- First gear on the motor that drives a drone's seed-spreading disc.
- The motor's 5 mm shaft points down and has a flat 2 mm from its axis, from its end up to height 16. Heights are measured up from the shaft's end.
- The mating gear is nylon, module 1, 68 teeth, 42.5 mm away, with teeth from 0 to 8.
- The motor's face has a boss that reaches down to height 22.
- A deck is passed up over the fitted pinion later; its hole is 21 mm across.
- 0.3 N m steady, 0.6 N m at peak, 4,000 rpm.
- It must come off for a change of motor.
- Dry case, humid air. 1,000 needed each year.

With 68 teeth at 42.5 mm, the pinion has 17. That is the fewest a 20° tooth allows without undercut. Its tips are 19 mm across and pass the deck's 21 mm hole.

Each of its teeth works four times as often as the mating gear's, so this one is steel. Stainless 303 cuts freely and does not rust in humid air. At peak the teeth carry 0.6 / 0.0085 = 71 N, about 30 MPa over 8 mm of width.

The blank is turned and reamed in one chucking, then hobbed. Its hub is 14 mm across, just below the 14.5 mm root circle, so the hob can run out over it.

An M4 set screw in the hub, at height 12, bears on the shaft's flat. It carries the torque and lets the pinion off again.

The model, in build123d:

```python
"""Motor pinion."""

import functools
import math
from build123d import *

LEAD_IN = 0.5  # chamfer at the mouth of a fit
GEAR_MODULE = 1
PINION_TEETH = 17
GEAR_Z = (222, 230)
MOTOR_SHAFT_D = 5
PINION_HUB_D = 14
PINION_TOP = 238
SET_SCREW_Z = 234
ADD = Mode.ADD
CUT = Mode.SUBTRACT
UP, DOWN = (0, 0, 1), (0, 0, -1)
FRONT = Plane.XZ  # sketch (x, z); its normal is -Y
SIDE = Plane.YZ  # sketch (y, z); its normal is +X
piece = functools.cache


def tan(degrees):
    return math.tan(math.radians(degrees))


def polar(radius, degrees):
    return radius * math.cos(math.radians(degrees)), radius * math.sin(math.radians(degrees))


def anticlockwise(points):
    area = sum(a[0] * b[1] - a[1] * b[0] for a, b in zip(points, [*points[1:], points[0]]))
    return list(points) if area > 0 else list(points)[::-1]


def inset(points, by):
    """The polygon with each side moved inward."""
    ring, moved = [Vector(*p) for p in anticlockwise(points)], []
    for before, here, after in zip([ring[-1], *ring], ring, [*ring[1:], ring[0]]):
        m, n = (Vector(UP).cross(side.normalized()) for side in (here - before, after - here))
        moved.append(tuple(here + (m + n) * (by / (1 + m.dot(n))))[:2])
    return moved


def polygon(points, radius=0):
    with BuildSketch() as sketch:
        Polygon(*anticlockwise(points), align=None)
        if radius:
            fillet(sketch.vertices(), radius)
    return sketch.sketch


def drafted(outline, start, end, draft):
    """A prism from z = start to z = end that narrows as it goes; outline is a polygon or a sketch."""
    high = abs(end - start)
    if isinstance(outline, list):
        near = [(*p, start) for p in anticlockwise(outline)]
        far = [(*p, end) for p in inset(outline, high * tan(draft))]
        sides = [(near[k - 1], near[k], far[k], far[k - 1]) for k in range(len(near))]
        return Solid(Shell([Face(Wire.make_polygon(corners)) for corners in (near, far, *sides)])).fix()
    face = outline.face() if end > start else outline.face().mirror(Plane.XZ)
    face = face if face.normal_at().Z > 0 else -face
    solid = Solid.extrude_taper(face, (0, 0, high), draft) if draft else Solid.extrude(face, (0, 0, high))
    return Location((0, 0, start), (0 if end > start else 180, 0, 0)) * solid


def pad(outline, start, end, draft=0.0, mode=ADD, on=Plane.XY):
    """Extrudes an outline along the normal of a plane, with draft."""
    add(on * drafted(outline, start, end, draft), mode=mode)


def pegs(places, d, start, end, draft=0.0, mode=ADD, on=Plane.XY):
    """Round bosses or cored holes, d across at start."""
    high, way = abs(end - start), UP if end > start else DOWN
    planes = [Plane((*at, start), z_dir=way) for at in places]
    add([on * (Solid.make_cone(d / 2, d / 2 - high * tan(draft), high, p) if draft else Solid.make_cylinder(d / 2, high, p)) for p in planes], mode=mode)


def holes(places, d, start, end, on=Plane.XY):
    pegs(places, d, start, end, mode=CUT, on=on)


def turn(profile, mode=ADD, on=Plane.XY, arc=360, corners=0):
    """Revolves a profile of (radius, height) about the normal of a plane."""
    revolve(on * (FRONT * polygon(profile, corners)), Axis(on.origin, on.z_dir), arc, mode=mode)


def countersink(at, way, d):
    """The lead-in of a hole that enters at a place, along way."""
    return Solid.make_cone(d / 2 + LEAD_IN + 1, d / 2 - 0.5, LEAD_IN + 1.5, Plane(at, z_dir=way).offset(-1))


def toothed(module, teeth, first=0, last=None, backlash=0.15):
    """An involute spur gear with a tooth on +X; first to last gives a toothed sector on a plain rim."""
    pitch_r, step = module * teeth / 2, 360 / teeth
    base_r, tip_r, root_r = pitch_r * math.cos(math.radians(20)), pitch_r + module, pitch_r - 1.25 * module
    involute = lambda r: math.degrees(math.sqrt(max(r * r / base_r ** 2 - 1, 0)) - math.acos(min(base_r / r, 1)))
    half = lambda r: step / 4 - math.degrees(backlash * module / 4 / pitch_r) + involute(pitch_r) - involute(r)
    low_r, last = max(base_r, root_r), teeth - 1 if last is None else last
    with BuildSketch() as gear:
        with BuildLine():
            for k in range(first, last + 1):
                middle, following = k * step, (k + 1 if k < last else first + teeth) * step
                for way in (-1, 1):
                    ThreePointArc(*[polar(r, middle + way * half(r)) for r in (low_r, pitch_r, tip_r)])
                    if low_r > root_r:
                        Line(polar(root_r, middle + way * half(low_r)), polar(low_r, middle + way * half(low_r)))
                Line(polar(tip_r, middle - half(tip_r)), polar(tip_r, middle + half(tip_r)))
                ThreePointArc(polar(root_r, middle + half(low_r)), polar(root_r, (middle + following) / 2), polar(root_r, following - half(low_r)))
        make_face()
    return gear.sketch


PINION_HUB = [(PINION_HUB_D / 2 - LEAD_IN, PINION_TOP), (PINION_HUB_D / 2, PINION_TOP - LEAD_IN), (PINION_HUB_D / 2, GEAR_Z[1])]


@piece
def make_motor_pinion():
    """Hobbed steel; its hub lies under the teeth's roots, so that the hob runs out over it. It is set flush with the shaft's end, which is at z = 222 here."""
    with BuildPart() as pinion:
        pad(toothed(GEAR_MODULE, PINION_TEETH), *GEAR_Z)
        turn([(0, PINION_TOP), *PINION_HUB, (0, GEAR_Z[1])])
        holes([(0, 0)], MOTOR_SHAFT_D, GEAR_Z[0], PINION_TOP)
        add(countersink((0, 0, PINION_TOP), DOWN, MOTOR_SHAFT_D), mode=CUT)
        holes([(0, SET_SCREW_Z)], 4, 0, PINION_HUB_D, SIDE)  # M4
    return pinion.part


result = make_motor_pinion()
```
